Please design the male connector on top of a prosthetic ankle, where the fitter tilts the leg above by up to 7° each way. All heights are from the centre of its dome.

The upper side follows the 30 mm modular standard: dome radius 25, ending at 22; above it a four-sided pyramid 12 high, 16 across at the tip, with flats undercut by 14°. Four M8 screws press on the flats.

Below, it stands on an aluminium frame whose top face is at 8. The frame has a 16 mm centring hole 9 deep, and four clearance holes for M6 screws from below on a 19 mm square. The screws reach 7 mm into the connector.

A plastic cover surrounds it with a 43.4 mm opening, which a 41 x 1.5 O-ring at height 9.8 must close against rain. The connector carries 187.5 N m and 1,226 N, reversing with each step. 800 are needed a year.

The standard fixes dome and flats, so what remains is strength at the waist. Undercut flats leave the pyramid only about 11.8 mm across at its root. I therefore take stainless 420, hardened and tempered tough, and blend the flats into the dome with a radius of 3.1 mm. I estimate 330 MPa there at the full moment, to be confirmed by test.

The piece is turned from both ends, and the flats are then milled. The base is 43 mm across. Tilting about its edge, the two far M6 screws each see about 2.6 kN. Their threads are 8.5 mm deep, blind, so no water enters through them.

A spigot of 15.9 mm, 2.5 high, centres it in the frame. A pocket 13 mm across, up to height 15, takes out metal from below. The O-ring's groove lies in the rim of the base, from 8.8 to 10.8.

The part in CadQuery (millimetres):

```python
"""Ankle pyramid."""

import math
import cadquery as cq

LOWER_DOME_Z = 173
DOME_R, DOME_TOP, PYRAMID_H, PYRAMID_AF, PYRAMID_TIP_D, PYRAMID_NECK_D, PYRAMID_FLAT_H, UNDERCUT = 25, 22, 12, 16, 19.5, 15, 9, 14
PYRAMID_BLEND, NECK_BLEND = 3.1, 2.5
BASE_D, SPIGOT_D, SPIGOT_H, PYRAMID_POCKET_D, PYRAMID_POCKET_Z, PYRAMID_SCREWS = 43, 16, 2.5, 13, 15, 19
ROOF_GROOVE = (41.1, 8.8, 2)  # root diameter, start, width
YOKE_TOP = 181


def groove(root, start, width, other=60):
    """A groove from its root out to, or in to, the other diameter."""
    return (
        cq.Workplane("XY", origin=(0, 0, start))
        .circle(other / 2)
        .circle(root / 2)
        .extrude(width)
    )


def tapped_hole(at, d, pitch, depth):
    """A blind thread, and the core drill's hole and point below it."""
    core, floor = d - pitch, depth + 1.5 * pitch
    return (
        cq.Workplane("XZ")
        .polyline([(0, 0), (d / 2, 0), (d / 2, depth), (core / 2, depth), (core / 2, floor), (0, floor + 0.3 * core)])
        .close()
        .revolve(360, (0, 0), (0, 1))
        .translate(at)
    )


PYRAMID_HOLES = [(x * PYRAMID_SCREWS / 2, y * PYRAMID_SCREWS / 2) for x in (-1, 1) for y in (-1, 1)]
PYRAMID_TIP = DOME_TOP + PYRAMID_H
PYRAMID_TAP_DEPTH = 8.5
LEAN = math.tan(math.radians(UNDERCUT))


def on_dome(z):
    return math.sqrt(DOME_R ** 2 - z ** 2), z


def pyramid_flank():
    """What the cutter takes from one side: the undercut flat, and its blend into the dome's top."""
    lean = math.radians(UNDERCUT)
    z = DOME_TOP + PYRAMID_BLEND
    x = PYRAMID_AF / 2 - (PYRAMID_TIP - z) * LEAN + PYRAMID_BLEND / math.cos(lean)
    return (
        cq.Workplane("XZ")
        .moveTo(PYRAMID_AF, DOME_TOP)
        .lineTo(PYRAMID_AF, PYRAMID_TIP + 2)
        .lineTo(PYRAMID_AF / 2 + 2 * LEAN, PYRAMID_TIP + 2)
        .lineTo(x - PYRAMID_BLEND * math.cos(lean), z + PYRAMID_BLEND * math.sin(lean))
        .tangentArcPoint((x, DOME_TOP), relative=False)
        .close()
        .extrude(PYRAMID_AF, both=True)
    )


def pyramid_on(base, face):
    """Turns base, dome and stem about the dome's centre, cuts the four undercut flats and taps the face. The rated moment is 330 MPa in the blends."""
    neck = PYRAMID_NECK_D / 2
    sag = NECK_BLEND * (1 - math.sqrt(0.5))
    body = (
        cq.Workplane("XZ")
        .polyline(base)
        .threePointArc(on_dome((base[-1][1] + DOME_TOP) / 2), on_dome(DOME_TOP))
        .lineTo(neck + NECK_BLEND, DOME_TOP)
        .threePointArc((neck + sag, DOME_TOP + sag), (neck, DOME_TOP + NECK_BLEND))
        .lineTo(neck, PYRAMID_TIP - PYRAMID_FLAT_H)
        .lineTo(PYRAMID_TIP_D / 2, PYRAMID_TIP)
        .lineTo(0, PYRAMID_TIP)
        .close()
        .revolve(360, (0, 0), (0, 1))
    )
    flank = pyramid_flank()
    for turn in range(0, 360, 90):
        body = body.cut(flank.rotate((0, 0, 0), (0, 0, 1), turn))
    bottom = base[0][1]
    pocket = cq.Workplane("XY", origin=(0, 0, bottom)).circle(PYRAMID_POCKET_D / 2).extrude(PYRAMID_POCKET_Z - bottom)
    body = body.cut(pocket)
    for x, y in PYRAMID_HOLES:
        body = body.cut(tapped_hole((x, y, face), 6, 1, PYRAMID_TAP_DEPTH))
    return body


face, spigot = YOKE_TOP - LOWER_DOME_Z, SPIGOT_D - 0.1
end = face - SPIGOT_H
pyramid = pyramid_on(
    [
        (0, end),
        (spigot / 2 - 0.5, end),
        (spigot / 2, end + 0.5),
        (spigot / 2, face),
        (BASE_D / 2, face),
        (BASE_D / 2, on_dome(BASE_D / 2)[0]),
    ],
    face,
).cut(groove(*ROOF_GROOVE))

result = pyramid
```
